- Job: carry the idler pulley at the free end of a belt axis in a pick and place machine, and let the belt be tensioned.
- Datum: x along the beam towards the motor, from the pulley's axis; y back from the belt's middle; z up from the beam's top.
- Beam: aluminium, 12 thick, y -18 to 18, ending at x = -25.5. It may be tapped, clear of four M5 screws whose heads are sunk below its top in 9.5 mm counterbores, at x = -18.5 and 30, y = -11 and 11.
- Pulley axis: along y at z = 37.5. Belt 15 wide, pulley flanges 23.4 across.
- Shaft: runs in two flanged bearings, 8 x 19 x 6, flange 22 x 1.5. The flanges' outer faces lie at y = 10 and y = 43.
- Load: 190 N belt pull towards +x, from the drive's peak of 95 N in each of the belt's two runs.
- The belt's ends can be gripped only in 3 mm steps. Tension is set from above with the belt on.
- Room: cover at x = -25.5, y = 47.5 and z = 58.5, and behind the beam also at x = 24.5; next part on the beam at x = 40.
- 600 a year.

The pulley overhangs its bearings, so the front one carries 190 x 40/27 = 281 N. Both seats must be in line. I mill the bracket from 6061 bar and bore one 18.99 mm hole right through a 30 mm tower, with a flange against each face. The wall round the bore is 4.5 mm at its thinnest.

The tower reaches 23.5 mm behind the beam. An 8 mm foot, 46 x 36 mm, stands on the beam, and an 8.5 mm radius leads it into the tower.

The pull tips the bracket with 190 N x 37.5 mm = 7.1 N m. The M4 screw at x = -16, 39 mm from the tipping edge, holds that with 183 N.

A 3 mm belt step equals 1.5 mm at the idler, so the screw slots give 4 mm of travel. One slot lies beyond the pulley and the other at y = -12, beside the belt, where a key reaches both.

CAD program (FreeCAD, mm):

```python
"""X idler bracket."""

import FreeCAD as App
import Part
from FreeCAD import Vector

UP = Vector(0, 0, 1)
BACK = Vector(0, 1, 0)
CLEARANCE = {2: 2.4, 3: 3.4, 4: 4.5, 5: 5.5}
BEARING_698 = (8, 11.5, 19, 6)
FLANGE_698 = (22, 1.5)
SEAT_698 = BEARING_698[2] - 0.01
DECK_Z = 170
PULLEY_HALF = 9
PULLEY_GAP = 1
BELT_OFF = PULLEY_HALF + PULLEY_GAP  # from the bearing's face to the belt's middle
BLOCK_H = 24
POST_W = 30
POST_STEP = 20
Y_BAR_T = 12
Y_RAIL_Z = DECK_Z + POST_STEP + Y_BAR_T
BEAM_W = 36
BEAM_T = 12
SADDLE_Z = Y_RAIL_Z + BLOCK_H
SADDLE_T = 10
BEAM_Z = SADDLE_Z + SADDLE_T
X_RAIL_Z = BEAM_Z + BEAM_T
X_BELT_Z = 285.5
BRACKET_FOOT = 8
X_IDLER_SCREWS = ((-16, 0), (16, -12))  # both clear of the belt


def upright_edges(shape, x, y):
    """The foot's vertical edges at (x, y) and (-x, y)."""
    places = [Vector(side * x, y, BRACKET_FOOT / 2) for side in (1, -1)]
    return [e for e in shape.Edges if any(e.CenterOfMass.distanceToPoint(p) < 1e-4 for p in places)]


def slot(x, y, length, width, depth):
    """A slot along x, with length between the centres of its ends."""
    a, r = length / 2, width / 2
    right = Part.Arc(Vector(x + a, y - r, 0), Vector(x + a + r, y, 0), Vector(x + a, y + r, 0))
    top = Part.LineSegment(Vector(x + a, y + r, 0), Vector(x - a, y + r, 0))
    left = Part.Arc(Vector(x - a, y + r, 0), Vector(x - a - r, y, 0), Vector(x - a, y - r, 0))
    bottom = Part.LineSegment(Vector(x - a, y - r, 0), Vector(x + a, y - r, 0))
    wire = Part.Wire([c.toShape() for c in (right, top, left, bottom)])
    return Part.Face(wire).extrude(UP * depth)


height, face, tower = X_BELT_Z - X_RAIL_Z, BELT_OFF + FLANGE_698[1], 14
half = [(23, -BEAM_W / 2), (23, BEAM_W / 2), (tower, BEAM_W / 2), (tower, face + POST_W)]
corners = half + [(-x, y) for x, y in half[::-1]]
outline = Part.makePolygon([Vector(x, y, 0) for x, y in corners + corners[:1]])
foot = Part.Face(outline).extrude(UP * BRACKET_FOOT)
foot = foot.makeFillet(2, upright_edges(foot, 23, -BEAM_W / 2))
foot = foot.makeFillet(8.5, upright_edges(foot, tower, BEAM_W / 2))

part = foot.fuse(Part.makeBox(2 * tower, POST_W, height + tower, Vector(-tower, face, 0))).removeSplitter()
part = part.cut(Part.makeCylinder(SEAT_698 / 2, POST_W, Vector(0, face, height), BACK))
# slots to tension the belt
for x, y in X_IDLER_SCREWS:
    part = part.cut(slot(x, y, 4, CLEARANCE[4], BRACKET_FOOT))

result = part.removeSplitter()
Part.show(result)
```
